A servo motor drives a ball screw along a milled bed, and this part holds the motor on the bed's end. The datum is the bed's back, which lies on a beam, or on the second axis on an upright plate, and the bed's centreline. The beam and the upright both run on beneath this part. The bed is 120 mm wide, with M6 threads 46 mm to each side at heights of 9 and 25 mm, and 6 mm dowels 37 mm to each side at 17 mm. The screw's axis is at 37 mm. The motor has a 60 mm square flange, a 50 mm pilot, four M5 screws on a 70 mm circle at 45°, and a shaft 30 mm long. The coupling begins 4 mm inside the bed's end and needs at least 13 mm of shaft. Peak torque is 3.8 N·m. Two axes to a machine make 60 a year.

The plate's real task is to put the motor's shaft in line with the screw; 3.8 N·m is little for it. I mill it from 6061 and bore the pilot at 50.03 mm in the same set-up as the two 6.03 mm dowel holes, so a motor can be changed without aligning it again.

The shaft sets the thickness. Of its 30 mm, 4 mm are lost before the coupling and 13 mm are gripped, so the plate may be 13 mm at most. I make it 12 mm. The motor's screws go into M5 threads in the plate, and the bed's screws pass through 6.6 mm holes outside the motor's flange, where a key can reach them. The outline is as wide as the bed up to 34 mm and then tapers to 68 mm at a height of 72 mm, just over the flange.

The lower edge stands 0.5 mm above the bed's back, clear of the beam or upright. The dowels have only a few hundredths of a millimetre of play; were the edge drawn level with the bed's back, milling it 0.1 mm low would keep the plate from going onto them.

The model, in build123d:

```python
"""Motor plate."""

import math
from build123d import *

UP = (0, 0, 1)
LEFT = (-1, 0, 0)
RIGHT = (1, 0, 0)
BACK = (0, 1, 0)
CUT = Mode.SUBTRACT


def ring(diameter, count, first=0):
    """Points at even steps on a bolt circle."""
    turns = [math.radians(first + 360 * k / count) for k in range(count)]
    return [(diameter / 2 * math.cos(t), diameter / 2 * math.sin(t)) for t in turns]


CLEAR = {3: 3.4, 4: 4.5, 5: 5.5, 6: 6.6, 8: 9, 10: 11, 12: 13.5}
LEAD_IN = 0.5
BED_W = 120
BED_H = 34
SCREW_Z = 37
MOTOR_PLATE_T, MOTOR_PLATE_SCREWS, SERVO_SCREWS = 12, [(y, z) for y in (-46, 46) for z in (9, 25)], ring(70, 4, 45)  # 60 mm servo flange
MOTOR_PLATE_DOWELS = [(-37, 17), (37, 17)]
MOTOR_PLATE_GAP = 0.5  # keeps the lower edge off the beam or upright, so that the dowels alone place the plate


def at(point, way=UP, across=None):
    """A place whose z axis points along way, and whose x axis points across."""
    return Plane(point, x_dir=across or (BACK if way[0] else RIGHT), z_dir=way).location


def drilled(points, way, d, depth):
    with Locations(*[at(p, way) for p in points]):
        Cylinder(d / 2, depth, align=(Align.CENTER, Align.CENTER, Align.MAX), mode=CUT)


def eased(points, way, d, size=LEAD_IN):
    """The lead-in at the mouth of a bore."""
    with Locations(*[at(p, way) for p in points]):
        Cone(d / 2, d / 2 + size, size, align=(Align.CENTER, Align.CENTER, Align.MAX), mode=CUT)


def prism(plane, corners, depth, radius=0, mode=Mode.ADD):
    """A polygon on a plane, its corners rounded, drawn out along the plane's normal."""
    with BuildSketch(plane) as outline:
        Polygon(*corners, align=None)
        if radius:
            fillet(outline.vertices(), radius)
    extrude(outline.sketch, depth, dir=plane.z_dir, mode=mode)


with BuildPart() as part:
    prism(Plane.YZ.offset(-MOTOR_PLATE_T), [(-BED_W / 2, MOTOR_PLATE_GAP), (BED_W / 2, MOTOR_PLATE_GAP), (BED_W / 2, BED_H), (34, 72), (-34, 72), (-BED_W / 2, BED_H)], MOTOR_PLATE_T)
    drilled([(-MOTOR_PLATE_T, 0, SCREW_Z)], LEFT, 50.03, MOTOR_PLATE_T)  # the servo's 50 mm pilot
    eased([(-MOTOR_PLATE_T, 0, SCREW_Z)], LEFT, 50.03)
    drilled([(-MOTOR_PLATE_T, y, SCREW_Z + z) for y, z in SERVO_SCREWS], LEFT, 5, MOTOR_PLATE_T)
    drilled([(-MOTOR_PLATE_T, y, z) for y, z in MOTOR_PLATE_SCREWS], LEFT, CLEAR[6], MOTOR_PLATE_T)
    drilled([(-MOTOR_PLATE_T, y, z) for y, z in MOTOR_PLATE_DOWELS], LEFT, 6.03, MOTOR_PLATE_T)

result = part.part
```
